At one end of a battery bay, two AA cells lie side by side, 14.5 mm apart, one showing its plus and the other its minus. Design the piece that joins them electrically, for up to 2.5 A.

It goes up from below into a groove in the plastic end wall. The groove is 26.7 mm wide at its closed top, opens by 0.5 degrees a side, and runs from 7.1 mm below the cells' axes to 6.5 mm above. Ribs leave 0.5 mm between themselves and the wall. In front stand lips, 2.55 mm from the wall, with openings 7.6 mm wide at each cell. The plus nub is at least 1 mm high.

The minus cell is pressed by a coil spring of 0.6 mm wire, 5.2 mm across, with 3 to 15 N; the spring must stay on your piece. A lone cell put in backwards must not touch on the plus side. No solder or glue; 40,000 a year.

One flat strip can do the joining, the holding and the spring's seat, so I stamp it from 0.5 mm steel in a progressive die and nickel it against corrosion. It is 26.5 mm wide and 13.5 mm high.

For the plus cell I emboss a pip 1.4 mm high. Its top lies 1.9 mm from the wall, behind the lips at 2.55 mm. A nub reaches it through the opening, but the flat end of a reversed cell stops on the lips, 0.65 mm short.

On the minus side a collar 4.04 mm across is drawn up to fit inside the spring. Its end is flared outward by 0.25 mm over the first coil, which holds the spring without solder.

Two saw teeth on each edge stand out by 0.22 mm. They slide in upward and then bite the ends of the groove by 0.07 to 0.09 mm, so the contact cannot drop out when the bay is open.

CAD program (build123d, mm):

```python
"""Link contact."""

import math
from functools import cache
from build123d import *

DRAFT = 1.0
LOW = (Align.CENTER, Align.CENTER, Align.MIN)
CELL_PITCH = 14.5
BAY_Z = 16.2
LID_T = 2.2
SEAT_Z = BAY_Z + LID_T + 0.1
CELL_Z = 25.6
CONTACT_T, PIP_D, PIP_H = 0.5, 3.5, 1.4
SPRING_D = 5.2
SPRING_WIRE = 0.6
CONTACT_W = 12.0
CONTACT_TOP = 32.0
LINK_HALF = (CELL_PITCH + CONTACT_W) / 2
LUG_HOLE_D = 1.8
BARB_H, BARB_L, BARBS = 0.22, 1.6, (3.0, 6.0)  # the barbs' points, from a contact's leading end


def drafted(sketch, z0, z1, angle=DRAFT):
    """The sketch extruded from height z0 to z1; its walls lean in by the angle on the way, or out if that is negative."""
    way = math.copysign(1, z1 - z0)
    neutral = Plane((0, 0, z0), z_dir=(0, 0, way))
    solids = []
    for face in sketch.faces():
        solid = Solid.extrude(face.moved(Location((0, 0, z0))), (0, 0, z1 - z0))
        walls = [f for f in solid.faces() if abs(f.normal_at().Z) < 0.5]
        solids.append(solid.draft(walls, neutral, angle) if angle else solid)
    return Part(solids)


def rectangle(x0, x1, y0, y1, radius=0.0):
    with BuildSketch() as sketch:
        with Locations(((x0 + x1) / 2, (y0 + y1) / 2)):
            if radius:
                RectangleRounded(abs(x1 - x0), abs(y1 - y0), radius)
            else:
                Rectangle(abs(x1 - x0), abs(y1 - y0))
    return sketch.sketch


def disc(radius, *places):
    with BuildSketch() as sketch:
        with Locations(*(places or [(0, 0)])):
            Circle(radius)
    return sketch.sketch


def outline(points):
    """A polygon that faces up, whichever way its points run."""
    area = sum(a[0] * b[1] - a[1] * b[0] for a, b in zip(points, points[1:] + points[:1]))
    with BuildSketch() as sketch:
        Polygon(*(points if area > 0 else points[::-1]), align=None)
    return sketch.sketch


SPRING_BORE = SPRING_D - 2 * SPRING_WIRE
COLLAR_D, COLLAR_H = SPRING_BORE + 0.04, 1.2
FLARE, FLARE_Z = 0.25, 0.92  # its end is turned out over the first coil, from this height
COLLAR_HOLE_D = COLLAR_D - CONTACT_T
CORNER_R = 0.8
LINK_Y = (SEAT_Z - CELL_Z, CONTACT_TOP - CELL_Z)


def barbed_edge(x, lead, way):
    """Corners along a contact's edge from its leading end: saw teeth that slide in and bite against the way out."""
    return [(x + out, lead + way * along, 0) for point in BARBS for out, along in ((0, point - BARB_L), (BARB_H, point), (0, point + BARB_H))]


def link_corners():
    bottom, top = LINK_Y
    right = [(LINK_HALF, top, CORNER_R), *barbed_edge(LINK_HALF, top, -1), (LINK_HALF, bottom, CORNER_R)]
    return [(-x, y, radius) for x, y, radius in right] + right[::-1]


def collar_section(flared):
    """Half section of a collar, as stamped or with its end flared."""
    inner, outer, top = COLLAR_HOLE_D / 2, COLLAR_D / 2, CONTACT_T + COLLAR_H
    if not flared:
        return rectangle(inner, outer, 0, top)
    knee, rim = CONTACT_T + FLARE_Z, top - 0.05
    return outline([(inner, 0), (outer, 0), (outer, knee), (outer + FLARE, rim), (inner + FLARE, rim), (inner, knee)])


def contact(corners, eye=None, pips=(), collars=(), flared=True):
    """A stamped contact: a pip meets a cell's plus, and a collar takes a spring."""
    with BuildPart() as plate:
        with BuildSketch() as blank:
            add(outline([(x, y) for x, y, radius in corners]))
            for x, y, radius in corners:
                if radius:
                    fillet(blank.vertices().sort_by_distance((x, y, 0))[0], radius)
            if eye:
                add(disc(LUG_HOLE_D / 2, eye), mode=Mode.SUBTRACT)
        extrude(amount=CONTACT_T)
        for x in pips:
            for z, mode in ((CONTACT_T, Mode.ADD), (0, Mode.SUBTRACT)):
                with Locations((x, 0, z)):
                    Cone(PIP_D / 2 + PIP_H, PIP_D / 2, PIP_H, align=LOW, mode=mode)
        for x in collars:
            with BuildSketch(Plane(origin=(x, 0, 0), x_dir=(1, 0, 0), z_dir=(0, -1, 0))):
                add(collar_section(flared))
            revolve(axis=Axis((x, 0, 0), (0, 0, 1)))
            add(drafted(disc(COLLAR_HOLE_D / 2, (x, 0)), 0, CONTACT_T, 0), mode=Mode.SUBTRACT)
    return plate.part


@cache
def make_link_contact(flared=True):
    return contact(link_corners(), pips=[-CELL_PITCH / 2], collars=[CELL_PITCH / 2], flared=flared)


result = make_link_contact()
```
